- Five a year are needed of this cover for a middle segment of a walking robot. It carries a stop switch on a bracket.
- All sizes in mm from the line shaft's axis, midway between the trunk joints at x = ±37.5; x forward, y left, z up.
- Bracket: stands on top, with screw bosses for 2.5 mm tapping screws at (-3, -10.5) and (21, 10.5). A hand presses its switch.
- Switch lead: comes down outside the bracket to a socket at (-12, -21.5), top at z = 10. Its plug is 7.4 wide.
- Neighbours swing 20 degrees sideways and 20 up and down, and roll 10. The one ahead has ears back to x = 39 at y = ±28 to ±29, and a tongue 20 wide back to x = 43.5. The one behind has horns forward to x = -36 at y = ±22.
- Tray below: takes four 5.8 mm pegs at (-16, ±10.6) and (6, ±10.6), on floors at z = -6.6, and holds each with a 2.5 mm tapping screw from below.
- Held between tray and shell: the 8 mm necks of the trunk joints, on the line shaft's axis at x = ±26 to ±28, and the 7 mm bushes of the leg axle, at x = 16.5, z = -11 in both flanks.
- Leg hubs begin at y = ±29.5.

The shell must pass a lead, bear a pressed switch and stay clear of both neighbours. It is printed in ASA with the deck on the bed, since a mould for five a year is out of the question.

Two 2.9 mm holes in the 2 mm deck let the bracket's screws in from below, so no heads show and the bracket comes off only with the shell. A side window of 21 by 10 mm lies over the socket. The plug goes in from above once the shell is on.

The front narrows from 51 mm to 44 across its horns, to turn between the ears ahead, and a round scallop between the horns clears the tongue. The rear has ears and a tongue of its own, with a notch for the horns behind.

Four pillars carry the shell on the tray. The flanks are 58 mm apart, which leaves 0.5 mm to each hub. The deck also has a window over the drive bay, two cross slots and a 3 mm hole.

CAD program (build123d, mm):

```python
"""Front switch shell. Its switch's lead goes down through the side window."""

import math
from build123d import *

PITCH = 75
SIDES = (-1, 1)  # right, left
HALF_WIDTH, DECK, DECK_T, WALL, EDGE = 29, 13, 2, 1.8, 0.5
CEILING, INSIDE = DECK - DECK_T, HALF_WIDTH - WALL
TONGUE_X, TONGUE_Y, NOTCH_X, NOTCH_Y, EAR_X, EAR_TIP = -31.5, 10, -24.5, 22, -36, 0.8
STEP_X, NOSE_Y, HORN_X, HORN_Y = 27, 25.5, 39, 22
SCALLOP_X, SCALLOP_Y = 32.5, 12.5  # where the scallop's arc runs out toward the horn
EAR_CUT, NOSE_CUT = (8, 7), (10, 8)  # length and height of the lower corners' bevels
HEAD_X, HEAD_Y, CHIN_Z, TAIL_X = 59.5, 26.5, 0, 6
MOTOR_WINDOW = (-23.5, 1.2, -6.2, 6.2)  # x from, x to, y from, y to
SIDE_WINDOW = (-18, 3, -25.5, -15.5)
LONG_SLOT = (-21, 18, 14.5, 22)
CROSS_SLOTS = [(x - 2, x + 2, 14.5, 26) for x in (4, 23)]
DECK_HOLE, DECK_HOLE_D = (-14, 19), 3
FIT, LEAD_IN = 0.2, 0.5  # play in a printed seat, and the chamfer of its mouth
AXLE_X, AXLE_Z = 16.5, -11
SKIRT, FLOOR_T = AXLE_Z, 1.6
FLOOR, SEAM = SKIRT + FLOOR_T, SKIRT + FIT
BULKHEAD_IN, BOSS_X, BOSS_Y, BULKHEAD_Y = 24.8, 28, 6.6, 16.5  # the bulkheads end at STEP_X, their bosses at BOSS_X; they part on the line shaft's axis
RIB_T = 1.6
TAIL_BULKHEAD = -3  # inner face
MOTOR_X, ROOM_Y, ROOM_WALL, POST_TOP = 1, 8, 1.2, 5
PLATE_T = 1.52
PLATE_Y = 7.2
SHAFT_SLOT = 4.4
PILLARS = [(x, side * 10.6) for x in (-16, 6) for side in SIDES]
TAIL_PILLARS = [(x, side * 10.6) for x in (-11, 6) for side in SIDES]
BOSS_D = 5.8
PILOT_D = 2
CLEAR_D = 2.9
PAD_D = 8.2
PAD_RIM = -5.4
PAD_TOP = -6.6
CASE_FLAT = 6
CHEEK_Y = 25
MESH_ROOM = 0.1
WHEEL_W = 6
DOG_D = 10
DOG_T = 4
DOG_GAP = 0.1
RIDGE_H = 1
COIL_L = 11
DOG_Z = -WHEEL_W / 2 - DOG_GAP  # along the axle, toward the right
COIL_Z = DOG_Z - DOG_T - COIL_L
GEAR_MODULE = 0.4
PINION_TEETH = 15
GEAR_TEETH = 21
GEAR_SHIFT = 0.2
GEAR_W = 3.6
GEAR_X = 5.5
MOTOR_Z = GEAR_MODULE * (PINION_TEETH + GEAR_TEETH) / 2 + MESH_ROOM / 2
PINION_OD = GEAR_MODULE * (PINION_TEETH + 2 + 2 * GEAR_SHIFT)
SHAFT_BUSH = (3, 4.5, 3, 7.5, 0.75)  # bore, outside, length, flange, flange's thickness
AXLE_BUSH = (5, 7, 5, 11, 1)
AXLE_CLIP = (4, 9, 0.7)
CLIP_PLAY = 0.05
AXLE_GROOVES = [z - CLIP_PLAY / 2 for z in (COIL_Z - AXLE_CLIP[2], WHEEL_W / 2)]  # behind the clutch's spring and the wheel
FLANGE_ROOM_D, FLANGE_ROOM_Y = AXLE_BUSH[3] + 0.6, CHEEK_Y - 2.4
TROUGH = {-1: (AXLE_BUSH[1] + FIT, -7.4, CHEEK_Y - AXLE_BUSH[4] - FIT), 1: (FLANGE_ROOM_D, PAD_RIM, CHEEK_Y - FIT)}
COVER_Y = ROOM_Y - ROOM_WALL
COVER_T = 1
KEEPER_Y = 13.5
KEEPER_H = 8
LUG_PAD_Z = 9
STEM_D = 8
FLANGE_D = 10.6
FLANGE_T = 1
JOINT_FLATS = 8.6
SPRING_Y = 9.6
BEAD_X = 24.4
POST_R = 2.8
POST_FLOOR = 1.4
BRACKET_SCREWS = [(-3, -10.5), (21, 10.5)]


def block(x0, x1, y0, y1, z0, z1):
    """A box between limits."""
    return Solid.make_box(abs(x1 - x0), abs(y1 - y0), abs(z1 - z0), Plane((min(x0, x1), min(y0, y1), min(z0, z1))))


def post(x, y, d, z0, z1):
    return Solid.make_cylinder(d / 2, z1 - z0, Plane((x, y, z0)))


def along_x(y, z, d, x0, x1):
    return Solid.make_cylinder(d / 2, abs(x1 - x0), Plane((min(x0, x1), y, z), z_dir=(1, 0, 0)))


def along_y(x, z, d, y0, y1):
    return Solid.make_cylinder(d / 2, abs(y1 - y0), Plane((x, min(y0, y1), z), z_dir=(0, 1, 0)))


def plan(kind, inset=0.0):
    """A shell seen from above, ears and nose still filled in; inset steps in from its flanks."""
    side = HALF_WIDTH - inset
    with BuildSketch() as outline:
        back = TAIL_X if kind == "tail" else EAR_X
        with Locations((back, 0)):
            Rectangle(STEP_X - inset - back, 2 * side, align=(Align.MIN, Align.CENTER))
            if kind == "tail":
                Circle(side)
        if kind == "head":
            with Locations((STEP_X, 0)):
                Ellipse(HEAD_X - STEP_X - inset, HEAD_Y - inset)
        else:
            left = [(STEP_X - 3, NOSE_Y - inset), (STEP_X, NOSE_Y - inset), (HORN_X, HORN_Y - inset)]
            Polygon(*[(x, -y) for x, y in left], *left[::-1], align=None)
    return outline.sketch


def rear_notch():
    """What the ears and the tongue leave free for the nose behind."""
    left = [(TONGUE_X, TONGUE_Y), (NOTCH_X, NOTCH_Y), (EAR_X, HALF_WIDTH - EAR_TIP), (EAR_X - 1, HALF_WIDTH - EAR_TIP)]
    with BuildSketch() as notch:
        Polygon(*left, *[(x, -y) for x, y in left[::-1]], align=None)
    return notch.sketch


def scallop():
    with BuildSketch() as bite:
        with BuildLine():
            Polyline((SCALLOP_X, -SCALLOP_Y), (HORN_X, WALL - HORN_Y), (HORN_X + 1, 0), (HORN_X, HORN_Y - WALL), (SCALLOP_X, SCALLOP_Y))
            ThreePointArc((SCALLOP_X, SCALLOP_Y), (STEP_X, 0), (SCALLOP_X, -SCALLOP_Y))
        make_face()
    return bite.sketch


def bulkheads(kind):
    """Inner and outer face of the rear and the front bulkhead, and whether a trunk joint hangs in it."""
    rear = (TAIL_BULKHEAD, TAIL_BULKHEAD - STEP_X + BULKHEAD_IN, False) if kind == "tail" else (-BULKHEAD_IN, -STEP_X, True)
    return [rear, (BULKHEAD_IN, STEP_X, kind != "head")]


def bulkhead_walls(kind, z0, z1, rear_y=BULKHEAD_Y):
    return [block(inner, outer, *[side * (y if joint else ROOM_Y) for side in (-1, 1)], z0, z1) for (inner, outer, joint), y in zip(bulkheads(kind), (rear_y, BULKHEAD_Y))]


def bulkhead_boss(inner, foot, top):
    """Thickens a bulkhead round the neck of ball or socket, from the parting plane to the ceiling or the floor."""
    end = math.copysign(1, inner)
    with BuildPart() as boss:
        with BuildSketch(Plane.XZ):
            if top < 0:
                corners = [(BOSS_X, top), (STEP_X, top)]
            elif end > 0:  # it ends well under the scallop's edge
                corners = [(BOSS_X, 7), (STEP_X, 8)]
            else:  # it runs out under the tongue, as a pad for the socket's lug
                corners = [(BOSS_X, 6), (-TONGUE_X, LUG_PAD_Z), (-TONGUE_X, top), (STEP_X, top)]
            Polygon(*[(end * x, z) for x, z in [(STEP_X, foot), (BOSS_X, foot), *corners]], align=None)
        extrude(amount=BOSS_Y, both=True)
    return boss.part


def gussets(inner, y, foot, tip, length):
    """A pair of ribs behind a bulkhead: length long at the height foot, running out at the height tip."""
    corners = [(inner, foot), (inner - math.copysign(length, inner), foot), (inner, tip)]
    return [Solid.extrude(Face(Wire.make_polygon([(x, side * y, z) for x, z in corners])), (0, side * RIB_T, 0)) for side in (-1, 1)]


def mouth(plane, width, length):
    """The lead-in on either side of a seat that lies along the plane's normal."""
    half = [(width / 2 - LEAD_IN, -2 * LEAD_IN), (width / 2 + LEAD_IN, 0), (width / 2 - LEAD_IN, 2 * LEAD_IN)]
    return Solid.extrude(Face(Wire.make_polygon([plane.from_local_coords(p) for p in half + [(-u, -v) for u, v in half]])), plane.z_dir * length)


def seats(kind, keyed):
    """Seats of the bushes and of ball and socket, and room for the clutch. Shell and tray each hold one half; only the tray's keys the flanges."""
    cuts = [along_y(AXLE_X, AXLE_Z, AXLE_BUSH[1] + FIT, -HALF_WIDTH - 1, HALF_WIDTH + 1), mouth(Plane.XZ.offset(-HALF_WIDTH).shift_origin((AXLE_X, HALF_WIDTH, AXLE_Z)), AXLE_BUSH[1] + FIT, 2 * HALF_WIDTH)]
    cuts += [along_y(AXLE_X, AXLE_Z, FLANGE_ROOM_D, side * FLANGE_ROOM_Y, side * CHEEK_Y) for side in SIDES]
    cuts += [along_y(AXLE_X, AXLE_Z, DOG_D + 1, 0, DOG_T - DOG_Z + 1.5 * RIDGE_H), along_y(AXLE_X, AXLE_Z, AXLE_CLIP[1] + 1, 0, 1 - AXLE_GROOVES[0])]
    for inner, outer, joint in bulkheads(kind):
        end = math.copysign(1, outer)
        d, reach = (STEM_D + FIT, end * BOSS_X) if joint else (SHAFT_BUSH[1] + FIT, outer)
        cuts += [along_x(0, 0, d, inner, reach), mouth(Plane.YZ.offset(inner), d, reach - inner)]
        if joint and keyed:
            cuts.append(along_x(0, 0, FLANGE_D + 2 * FIT, inner, inner + end * FLANGE_T) & block(-PITCH, PITCH, -(JOINT_FLATS + FIT) / 2, (JOINT_FLATS + FIT) / 2, SKIRT, DECK))
            cuts.append(mouth(Plane.YZ.offset(inner), JOINT_FLATS + FIT, end * FLANGE_T))
        elif joint:
            cuts.append(along_x(0, 0, FLANGE_D + 2 * FIT, inner, inner + end * FLANGE_T))
    return cuts


def beads(kind):
    """Where the ends of the joint springs stand."""
    return [(math.copysign(BEAD_X, inner), side * SPRING_Y) for inner, outer, joint in bulkheads(kind) if joint for side in SIDES]


def posts(kind, grow=0.0):
    """What stands up from the tray to hold the springs and the motor plate; grow gives the room for it in the shell."""
    solids, top = [], POST_TOP + grow
    for x, y in beads(kind):
        end, side = math.copysign(1, x), math.copysign(1, y)
        solids.append(block(x - end * (POST_R + grow), end * STEP_X, y - POST_R - grow, y + POST_R + grow, SKIRT - POST_FLOOR, top))
        solids.append(block(end * BULKHEAD_IN, end * STEP_X, y, side * BULKHEAD_Y, FLOOR, top))
    if kind != "tail":
        solids += [block(MOTOR_X - ROOM_WALL - grow, MOTOR_X + PLATE_T + ROOM_WALL + grow, side * (MOTOR_WINDOW[3] - grow), side * (PLATE_Y + ROOM_WALL + grow), FLOOR, top) for side in SIDES]
    return solids


def pillars(kind):
    return TAIL_PILLARS if kind == "tail" else PILLARS


def shell(kind):
    """Deck, flanks and the upper halves of all seats."""
    windows = {"slotted": [MOTOR_WINDOW, LONG_SLOT, (*LONG_SLOT[:2], -LONG_SLOT[2], -LONG_SLOT[3])] + CROSS_SLOTS, "tail": CROSS_SLOTS, "dome": []}.get(kind, [MOTOR_WINDOW, SIDE_WINDOW] + CROSS_SLOTS)
    with BuildPart() as part:
        with BuildSketch(Plane.XY.offset(SEAM)):
            add(plan(kind))
            if kind != "tail":
                add(rear_notch(), mode=Mode.SUBTRACT)
            if kind != "head":
                add(scallop(), mode=Mode.SUBTRACT)
        extrude(amount=DECK - SEAM)
        chamfer(part.faces().sort_by(Axis.Z)[-1].edges(), EDGE - 0.1)
        with BuildSketch(Plane.XY.offset(SKIRT)):
            add(plan(kind, WALL))
            if kind != "tail":  # the ears thin out toward their tips
                Polygon((EAR_X, EAR_TIP - HALF_WIDTH), (NOTCH_X, -INSIDE), (NOTCH_X, INSIDE), (EAR_X, HALF_WIDTH - EAR_TIP), align=None)
        extrude(amount=CEILING - SKIRT, mode=Mode.SUBTRACT)
        with BuildSketch(Plane.XZ):  # bevels under ears and nose
            if kind != "tail":
                Polygon((EAR_X, SKIRT), (EAR_X + EAR_CUT[0], SKIRT), (EAR_X, SKIRT + EAR_CUT[1]), align=None)
            tip, rise = (HEAD_X, CHIN_Z) if kind == "head" else (HORN_X, SKIRT + NOSE_CUT[1])
            Polygon((HORN_X - NOSE_CUT[0], SKIRT), (tip, SKIRT), (tip, rise), align=None)
        extrude(amount=HALF_WIDTH, both=True, mode=Mode.SUBTRACT)
        add(bulkhead_walls(kind, FIT, CEILING, SPRING_Y + POST_R))  # the rear one is narrow: the horns behind leave the wires room beside it in any bend
        for inner, outer, joint in bulkheads(kind):
            if joint:
                add([bulkhead_boss(inner, FIT, CEILING), *gussets(inner, SPRING_Y + POST_R + (EDGE if inner > 0 else -RIB_T), CEILING, POST_TOP + 2 * FIT, 6)])
        for side in SIDES:  # the gear room's walls keep wires and coarse dirt from the worm
            add(block(MOTOR_X + PLATE_T + FIT, BULKHEAD_IN - FIT, side * (ROOM_Y - ROOM_WALL), side * ROOM_Y, FLOOR + FIT, CEILING))
            add(block(BULKHEAD_IN - FIT, BULKHEAD_IN, side * (ROOM_Y - ROOM_WALL), side * ROOM_Y, FIT, CEILING))
            width, top, _ = TROUGH[side]  # wall and keeper hold the trough's cover down
            foot, reach = top + COVER_T + FIT, width / 2 + ROOM_WALL + FIT
            add(block(AXLE_X - reach, AXLE_X + reach, side * COVER_Y, side * ROOM_Y, FLOOR, foot), mode=Mode.SUBTRACT)
            with BuildSketch(Plane.YZ.offset(AXLE_X)):
                Polygon((side * ROOM_Y, foot), (side * KEEPER_Y, foot), (side * KEEPER_Y, foot + COVER_T), (side * ROOM_Y, foot + KEEPER_H), align=None)
            extrude(amount=RIB_T / 2, both=True)
        with BuildSketch(Plane.YZ.offset(AXLE_X - CASE_FLAT)):  # cheeks for the axle's bushes, sloped to print
            Polygon((CHEEK_Y, SEAM), (INSIDE, SEAM), (INSIDE, 1), (CHEEK_Y, -2), align=None)
            mirror(about=Plane.YZ)
        extrude(amount=STEP_X - WALL - AXLE_X + CASE_FLAT, dir=(1, 0, 0))
        if MOTOR_WINDOW in windows:  # a hollow over the pinion
            add(along_x(0, MOTOR_Z, PINION_OD + 1.6, GEAR_X - 1, GEAR_X + GEAR_W + 1), mode=Mode.SUBTRACT)
        else:
            add(block(MOTOR_X, MOTOR_X + PLATE_T + FIT, -ROOM_Y, ROOM_Y, FLOOR + FIT, CEILING).cut(block(0, GEAR_X, -SHAFT_SLOT / 2, SHAFT_SLOT / 2, SKIRT, SHAFT_SLOT / 2)))
        add(posts(kind, FIT), mode=Mode.SUBTRACT)
        for x, y in pillars(kind):
            add([post(x, y, PAD_D + 2 * FIT, SKIRT, PAD_RIM + FIT), block(x - BOSS_D / 2, x + BOSS_D / 2, 0, y, SKIRT, PAD_RIM + FIT)], mode=Mode.SUBTRACT)
            add([post(x, y, BOSS_D, PAD_TOP + LEAD_IN, CEILING), Solid.make_cone(BOSS_D / 2 - LEAD_IN, BOSS_D / 2, LEAD_IN, Plane((x, y, PAD_TOP)))])
            add(post(x, y, PILOT_D, PAD_TOP, PAD_TOP + 8), mode=Mode.SUBTRACT)
        add(seats(kind, False), mode=Mode.SUBTRACT)
        for window in windows:
            add(block(*window, CEILING, DECK), mode=Mode.SUBTRACT)
        if SIDE_WINDOW in windows:
            add(post(*DECK_HOLE, DECK_HOLE_D, CEILING, DECK), mode=Mode.SUBTRACT)
    return part.part


with BuildPart() as part:
    add(shell("switch"))
    add([post(x, y, CLEAR_D, CEILING, DECK) for x, y in BRACKET_SCREWS], mode=Mode.SUBTRACT)

result = part.part
```
